Behind the moving leg of a measuring machine, the end of its bearing foot sticks out, with screws and adjusters on it. It needs a cover that people may lean on. Distances are back from the leg's rear face and up from the table.

- The leg is 160 mm wide with its side panel; the cover should continue that width. The leg's rear face has 1° of draft: from the inner side to the outer it runs 2.8 mm forward. Distances back count from its inner side.
- The foot reaches 61 mm back and its top is at 44 mm. It starts 10 mm in from the leg's inner side and ends 8 mm short of the outer. An air pad under it reaches 62 mm back.
- Adjusters rise to 54 mm. A rubber prop on the foot reaches 59 mm.
- Stay within 68 mm back, to keep a safe gap for fingers.
- Nothing may touch the table, over which the cover moves.
- No screws may show. A mounting block under the foot can be bonded to the rear wall inside.
- Oil mist; 200 a year.

A shallow hood, open below and towards the leg, does the job. At 200 a year I vacuum-form it from ABS: it needs one simple tool, and a coat of paint keeps the oil mist off.

The wall is 2.5 mm and the roof's outside is at 62 mm. That leaves 0.5 mm over the rubber prop, so a hand on the roof presses on the prop and not on the adjusters.

The cover is 160 mm wide and reaches 67 mm back, which leaves nearly 3 mm behind the foot and 2.2 mm behind the air pad. The skirt ends 5 mm above the table. All sides lean by 1° so the part leaves its tool, the upright corners have 8 mm radii and the roof's edge 6 mm.

It is formed longer than needed and trimmed behind the leg. A square trim would leave the joint uneven: 1 mm at the inner side, but 3.8 mm at the outer, where the leg's face has run forward. So the trim is turned by 1° to follow the leg and lies 2.8 mm further forward at the outer side; the joint is 1 mm all along. There are no holes; the bonded block takes the screws from below.

The model, in build123d:

```python
"""Heel cover. Heights count from the table top, y from the front of the leg, whose rear face is at y = 240 on its inner side, and x from the middle between the machine's two legs."""

import math
from build123d import *

HEEL_Y, HEEL_H = (241, 307), 62
SKIRT_Z = 5
SPAN = 700
LEG_X = (SPAN / 2, 508)
LEG_PANEL_T = 2
COVER_T = 2.5
DRAFT = 1
EAST, WEST, REAR, FRONT, UP, DOWN = (Vector(v) for v in ((1, 0, 0), (-1, 0, 0), (0, 1, 0), (0, -1, 0), (0, 0, 1), (0, 0, -1)))
CUT = Mode.SUBTRACT


def oblong(x, y, r=0):
    return [(x[0], y[0], r), (x[1], y[0], r), (x[1], y[1], r), (x[0], y[1], r)]


def sketch_of(outline):
    """The face inside an outline."""
    with BuildSketch() as sketch:
        corners = [p[:2] for p in outline]
        Polygon(*(corners if turning(outline) > 0 else corners[::-1]), align=None)
        for x, y, r in (p for p in outline if len(p) > 2 and p[2] > 0):
            fillet(sketch.vertices().sort_by_distance((x, y, 0))[0], r)
    return sketch.sketch


def turning(outline):
    return math.copysign(1, sum(a[0] * b[1] - b[0] * a[1] for a, b in zip(outline, outline[1:] + outline[:1])))


def inset(outline, wall, sides=None):
    """The outline one wall further in: all round, or only on the sides that start at the given corners."""
    moved, hand, count = [], turning(outline), len(outline)
    for k, b in enumerate(outline):
        u, v = (Vector(q[0] - p[0], q[1] - p[1]).normalized() for p, q in ((outline[k - 1], b), (b, outline[(k + 1) % count])))
        before, after = (wall * (sides is None or side % count in sides) for side in (k - 1, k))
        bend = hand * u.cross(v).Z
        corner = Vector(b[:2]) + (v * before - u * after) / bend
        r = b[2] if len(b) > 2 else 0
        moved.append((corner.X, corner.Y, max(r - min(before, after, key=abs) * math.copysign(1, bend), 0.5) if r else 0))
    return moved


def drafted(axis, outline, parting, end, mode=Mode.ADD, angle=DRAFT):
    """A cast prism, which narrows from its parting to its end."""
    planes = [{"X": Plane.YZ.offset(v), "Y": Plane.XZ.offset(-v), "Z": Plane.XY.offset(v)}[axis] for v in (parting, end)]
    narrow = inset(outline, abs(end - parting) * math.tan(math.radians(angle)))
    return loft([planes[0] * sketch_of(outline), planes[1] * sketch_of(narrow)], ruled=True, mode=mode)


def faced(at, way):
    """Mills away all that lies beyond a plane."""
    with Locations(Plane(at, z_dir=way)):
        Box(3000, 3000, 60, align=(Align.CENTER, Align.CENTER, Align.MIN), mode=CUT)


def formed_shell(body, *sizes):
    """A plastic cover of even wall. Its body function gives the skin, or, with a wall, the room inside it."""
    add(body(*sizes, 0))
    add(body(*sizes, COVER_T), mode=CUT)


FOOT_COVER_X = (LEG_X[0], LEG_X[1] + LEG_PANEL_T)


def heel_body(wall):
    with BuildPart() as body:
        drafted("Z", inset(oblong(FOOT_COVER_X, (HEEL_Y[0] - 50, HEEL_Y[1]), 8), wall), SKIRT_Z, HEEL_H - wall)
        fillet(body.edges().group_by(Axis.Z)[-1], 6 - wall)
    return body.part


with BuildPart() as cover:
    formed_shell(heel_body)
    faced((LEG_X[0], HEEL_Y[0], 0), FRONT + WEST * math.tan(math.radians(DRAFT)))  # follows the leg's draft

result = cover.part
```
